A small servo drives a feed screw by toothed belt. We need the plate that carries the motor on the housing and lets the belt be tensioned by sliding the motor up and down.

Zero is the motor's axis. The motor has an 80 mm square flange, 8 mm thick, a 70 mm pilot 3 mm long, and four holes for M5 on a 90 mm circle, at 45°. Its screws come from the motor's side. A 51 mm pulley on its shaft passes through the plate.

The housing has four M6 threads, 64 mm apart across and 102 mm apart up and down; with the belt taut their centre lies 3 mm below the motor's axis. Allow at least 5 mm down and 1 mm up. Sideways there is 42.3 mm on one side and 44.7 mm on the other. Belt pull peaks at 300 N. Quantity: 300 yearly.

Four slots, each with 10 mm of travel, sit on the housing's 64 × 102 mm pattern. With the belt taut the screws stand 3 mm below the slots' middle, so the motor can go 8 mm down to free the belt and 2 mm up to tension it.

The plate is 84 × 136 mm. The slots begin 42 mm above and below the axis, just outside the 80 mm motor flange, so the M6 screws stay within reach with the motor in place.

S235 sheet is laser-cut for outline and slots, which needs no tooling at 300 a year. Only the pilot is milled, to 70.04 mm, because it centres the motor; it also lets the pulley through. At 10 mm thick the plate takes the M5 threads itself, with 8 mm engaged by a 16 mm screw. It is blackened.

The part in CadQuery (millimetres):

```python
"""Feed motor plate."""

import math
import cadquery as cq


def polar(r, angle, about=(0, 0)):
    return about[0] + r * math.cos(math.radians(angle)), about[1] + r * math.sin(math.radians(angle))


LEAD_IN = 0.5
SLIP = 0.02
SMALL_PLATE, SMALL_PLATE_CORNER, SMALL_SLOT_Y, SMALL_SLOT_H = (84, 136, 10), 10, 32, 51
SLOT_TRAVEL = 10
SMALL_PILOT = 70
SMALL_PCD = 90


def bolt_square(pcd):
    return [polar(pcd / 2, a) for a in (45, 135, 225, 315)]


size = SMALL_PLATE
corner = SMALL_PLATE_CORNER
slot_y = SMALL_SLOT_Y
slot_h = SMALL_SLOT_H
slot_screw = 6
pilot = SMALL_PILOT
pcd = SMALL_PCD
motor_screw = 5

plate = (
    cq.Workplane("XY")
    .box(*size, centered=(True, True, False))
    .edges("|Z")
    .fillet(corner)
    # slots that tension the belt
    .faces(">Z")
    .workplane()
    .rarray(2 * slot_y, 2 * slot_h, 2, 2)
    .slot2D(SLOT_TRAVEL + slot_screw + 1.5, slot_screw + 1.5, 90)
    .cutThruAll()
    .faces("<Z")
    .workplane()
    .cskHole(pilot + 2 * SLIP, pilot + 2 * (SLIP + LEAD_IN), 90)
    .faces(">Z")
    .workplane()
    .pushPoints(bolt_square(pcd))
    .hole(motor_screw)
)

result = plate
```
